Wanted: the upright carrier for a robot's sonar, which a servo swings through 180 degrees.
- It stands on a plate 1.6 mm thick, in a slot 1.9 x 10.3 mm, and must not sink through. The plate is a circuit board too, and the two are soldered together.
- Two ultrasonic cans, one sending and one receiving, face forward. Each is 16.2 mm across and 12 mm deep, with pins 10 mm apart.
- Pulse, timing and echo electronics ride along. A four-way plug, 2 mm pitch, comes in from behind.
- The slot's middle lies 9.2 mm ahead of the turning axis.
- Room: 50 mm above the plate, and a swept radius of 50 mm about the axis.
- The head is in plain view of pupils, so it may look like a face.
- Shock 60 g downwards. 3,000 a year.

Cans, plug and echo circuit all need soldering, so the carrier is a 1.6 mm FR4 circuit board. Routing gives it a free outline at no extra tooling.

Below, a tongue 9 mm wide and 1.6 mm long enters the plate's slot, with 0.3 mm of play across and 1.3 mm along. Above it the neck widens to 12.8 mm, and these shoulders carry the head's weight on the plate. Solder between the two boards keeps the head upright.

The cans sit 33 mm apart and 22 mm up, side by side like eyes. That leaves 16.8 mm between them, and the socket goes there on the back, 16 mm up. The electronics also go on the back, where the cans' pins come through.

The outline follows the cans in two round cheeks, about 64 mm across, under a sloping brow 37.8 mm high with a dip in the middle. With the cans on, everything stays within about 34 mm of the turning axis, well inside the room allowed.

The model, in OpenSCAD:

```openscad
/*
Head board, drawn as seen from behind: x points to the robot's right, y up from the top of the plate.

z points backward from the front face, which lies 10 mm ahead of the turning axis.
*/

$fn = 96;

SIDES = [-1, 1];  // the robot's left, right
BOARD = 1.6;
TONGUE_W = 9;
HEAD_NECK = [[6.4, 0], [7, 2], [6, 4.6], [5.8, 7], [6.6, 9.6]];
HEAD_CHEEK = [[16.5, 7.8], [28, 14], [31.6, 21], [31.7, 30.4]];
HEAD_BROW = [[6.3, 37.8], [3.4, 35.4], [1.4, 32.4]];
EYE_PITCH = 33;
EYE_Y = 22;
CAN_PIN_PITCH = 10;
PH_PITCH = 2;
ARC_STEPS = 32;
eps = 0.1;

// Centre of the circle through three points.
function centre(a, b, c) =
    let (u = b - a, v = c - a)
    a + [v.y * (u * u) - u.y * (v * v), u.x * (v * v) - v.x * (u * u)] / (2 * cross(u, v));

// Arc from a through b to c, without its end point.
function arc(a, b, c) =
    let (
        m = centre(a, b, c),
        r = a - m,
        sweep = 2 * atan2(cross(b - a, c - b), (b - a) * (c - b))
    )
    [for (i = [0 : ARC_STEPS - 1])
        let (t = sweep * i / ARC_STEPS)
        m + [r.x * cos(t) - r.y * sin(t), r.x * sin(t) + r.y * cos(t)]];

// Pins along y, centred.
module row(ways, pitch, hole) {
    for (k = [0 : ways - 1])
        translate([0, ((ways - 1) / 2 - k) * pitch])
            circle(d = hole);
}

module outline() {
    half = concat(
        [[TONGUE_W / 2, -BOARD], [TONGUE_W / 2, 0]],
        arc(HEAD_NECK[0], HEAD_NECK[1], HEAD_NECK[2]),
        arc(HEAD_NECK[2], HEAD_NECK[3], HEAD_NECK[4]),
        arc(HEAD_NECK[4], HEAD_CHEEK[0], HEAD_CHEEK[1]),
        arc(HEAD_CHEEK[1], HEAD_CHEEK[2], HEAD_CHEEK[3]),
        [HEAD_CHEEK[3]],
        arc(HEAD_BROW[0], HEAD_BROW[1], HEAD_BROW[2]),
        [HEAD_BROW[2]]
    );
    polygon(concat(
        half,
        [for (i = [len(half) - 1 : -1 : 0]) [-half[i].x, half[i].y]]
    ));
}

// Every hole that the leaded parts of the board need.
module pin_holes() {
    translate([0, 16])
        rotate(90)
            row(4, PH_PITCH, 0.8);
    for (s = SIDES)  // receiver, sender
        translate([s * EYE_PITCH / 2, EYE_Y])
            rotate(90)
                row(2, CAN_PIN_PITCH, 1.2);
}

module head() {
    difference() {
        linear_extrude(BOARD)
            outline();
        translate([0, 0, -eps])
            linear_extrude(BOARD + 2 * eps)
                pin_holes();
    }
}

head();
```
